The operator's controls of a press sit in a removable front that closes a sheet-steel box, 60 a year. The box is 364 mm wide, 82 mm high and 100 mm deep in 1.5 mm sheet; its lower side stops 45 mm from the back wall, and its ends have holes for M4 screws 20 mm above and below the middle, 13 mm behind the front's face, which lies 99 mm from the back wall. On the middle line go five standard 22 mm devices, at 137 mm left and right of centre, 62 mm left, and 14 and 56 mm right, each with a contact block 30 mm wide and 42 mm deep behind it. The outer two are the hand buttons: in two-hand work a stroke starts only when both are pressed, one by each hand. The front stands upright, with its middle 557 mm above the floor.

Buttons are pressed all day, so I take 2 mm DC01 and fold three edges back, which stiffens the face. At this number it is laser cut and folded.

The two end flanges are 21 mm deep and lie against the inside of the box. They carry clinch nuts for the M4 screws, so nobody has to hold a nut inside.

The lower flange is 53.5 mm deep and closes the part of the box's lower side that is missing, down to a gap of 0.5 mm. With the panel off, that side is open and there is room for a hand at the wiring. This flange is 353 mm wide, 4 mm short of the box at each end, which keeps it clear of the end flanges' bends.

The five holes are 22.5 mm for the standard devices. The upper edge stays flat, with 0.3 mm of play under the box's top.

The hand buttons sit 145 mm from the centre, not at the brief's 137 mm. There their 22 mm caps would be 274 mm apart, which leaves 252 mm between them; ISO 13851 asks for at least 260 mm, so that one hand can't span both. At 145 mm it is 268 mm, and the contact blocks still stand 18.5 mm clear of the end flanges.

A bare button could also be pressed with an elbow or a knee. So each hand button has a steel collar round it, 40 mm in bore, 30 mm high and 2 mm thick, welded to the face with short seams from outside. The cap stands 7.5 mm off the face, which puts it 22.5 mm below the rim. An elbow rounded to 25 mm dips only 10 mm into that bore, and a knee less. A loose cup under the bezel would shield as well, but could be left off when a button is changed.

Even so, the buttons don't keep hands out of the tool. A stroke once begun can't be stopped, and the slide is down 0.46 s after the clutch takes hold. At 1.6 m/s a hand let go of its button covers 0.7 m in that time, and the tool is only 0.3 m away. So the press must also have a fixed guard round the tool before anyone works at it.

The model, in build123d:

```python
"""Button panel. The origin is on the front's face, at the middle of the box; x runs to the operator's right, y up and z out of the box."""

from math import atan2, cos, degrees, pi, radians, sin
from build123d import *

RIGHT, LEFT = SIDES = (-1, 1)  # only the signs are used here; on this panel -1 is the left end
SHEET = 1.5
BUTTON_BOX = (364, 82, 100)
PANEL_T = 2
PANEL_Z = BUTTON_BOX[2] - 1
BUTTON_FLOOR = 45
HAND_BUTTON_X, STOP_BUTTON_X, START_BUTTON_X, SELECTOR_X = 145, -62, 14, 56  # 268 between the caps of the hand buttons
HAND_COLLAR = (40, 30, 2)  # bore, height and wall
BUTTON_HOLE = 22.5  # 22 hole
CLINCH_D = 5.4
CUT = Mode.SUBTRACT
ON = (Align.CENTER, Align.CENTER, Align.MIN)


def lift(z):
    return Pos(0, 0, z)


def polar(r, angle, about=(0, 0)):
    return about[0] + r * cos(radians(angle)), about[1] + r * sin(radians(angle))


PANEL_SCREWS = [Location((s * BUTTON_BOX[0] / 2, y, -13), (0, 90 * s, 0)) for s in SIDES for y in (-20, 20)]
CONTROLS = [Pos(x, 0) for x in (-HAND_BUTTON_X, HAND_BUTTON_X, START_BUTTON_X, STOP_BUTTON_X, SELECTOR_X)]


def outline(corners):
    """A polygon of (u, v) or (u, v, radius)."""
    points = [c[:2] for c in corners]
    if sum(a[0] * b[1] - a[1] * b[0] for a, b in zip(points, points[1:] + points[:1])) < 0:
        points.reverse()
    with BuildSketch() as sketch:
        Polygon(*points, align=None)
        for u, v, r in (c for c in corners if len(c) == 3):
            fillet(sketch.vertices().sort_by_distance((u, v, 0))[0], r)
    return sketch.sketch


def folded(half, t, both=True):
    """The section of a sheet, from one half of its underside, bent to an inside radius of t."""
    points = ([(-u, v) for u, v in half[::-1]] if both else [(0, half[0][1])]) + half
    ways = [atan2(b[1] - a[1], b[0] - a[0]) for a, b in zip(points, points[1:])]
    near, far = [], []
    for p, a, b in zip(points, ways[:1] + ways, ways + ways[-1:]):
        turn = (b - a + pi) % (2 * pi) - pi
        q = polar(t / cos(turn / 2), degrees(a + turn / 2) + 90, p)
        near.append((*p, 2 * t if turn > 0 else t) if turn else p)
        far.append((*q, t if turn > 0 else 2 * t) if turn else q)
    return outline(near + far[::-1])


def prism(sketch, z0, z1, at=Location(), mode=Mode.ADD):
    extrude(at * lift(z0) * sketch, amount=z1 - z0, dir=Plane(at).z_dir, mode=mode)


def across(sketch, y0, y1, at=Location(), mode=Mode.ADD):
    """A side view (x, z), drawn out from y0 to y1."""
    prism(sketch, -max(y0, y1), -min(y0, y1), at * Rot(90, 0, 0), mode)


def disc(d, z0, z1, *places, mode=Mode.ADD):
    with Locations(*[p * lift(min(z0, z1)) for p in places or [Location()]]):
        Cylinder(d / 2, abs(z1 - z0), align=ON, mode=mode)


def drill(d, depth, *places):
    disc(d, -depth, 0, *places, mode=CUT)


PANEL_END = [(BUTTON_BOX[0] / 2 - SHEET - PANEL_T, z) for z in (-PANEL_T, -21)]
PANEL_FOOT = [(BUTTON_BOX[1] / 2 - PANEL_T, z) for z in (-PANEL_T, BUTTON_FLOOR + 0.5 - PANEL_Z)]
PANEL_EDGES, PANEL_FOOT_W = (PANEL_T - PANEL_FOOT[0][0], BUTTON_BOX[1] / 2 - SHEET - 0.3), 2 * (PANEL_END[0][0] - PANEL_T)

with BuildPart() as part:
    across(folded(PANEL_END, PANEL_T), *PANEL_EDGES)
    across(folded(PANEL_FOOT, PANEL_T, both=False), -PANEL_FOOT_W / 2, PANEL_FOOT_W / 2, Rot(0, 0, -90))
    # Welded collars keep elbows and knees off the hand buttons
    disc(HAND_COLLAR[0] + 2 * HAND_COLLAR[2], 0, HAND_COLLAR[1], *CONTROLS[:2])
    disc(HAND_COLLAR[0], 0, HAND_COLLAR[1], *CONTROLS[:2], mode=CUT)
    drill(BUTTON_HOLE, PANEL_T, *CONTROLS)
    drill(CLINCH_D, SHEET + PANEL_T, *PANEL_SCREWS)

result = part.part
```
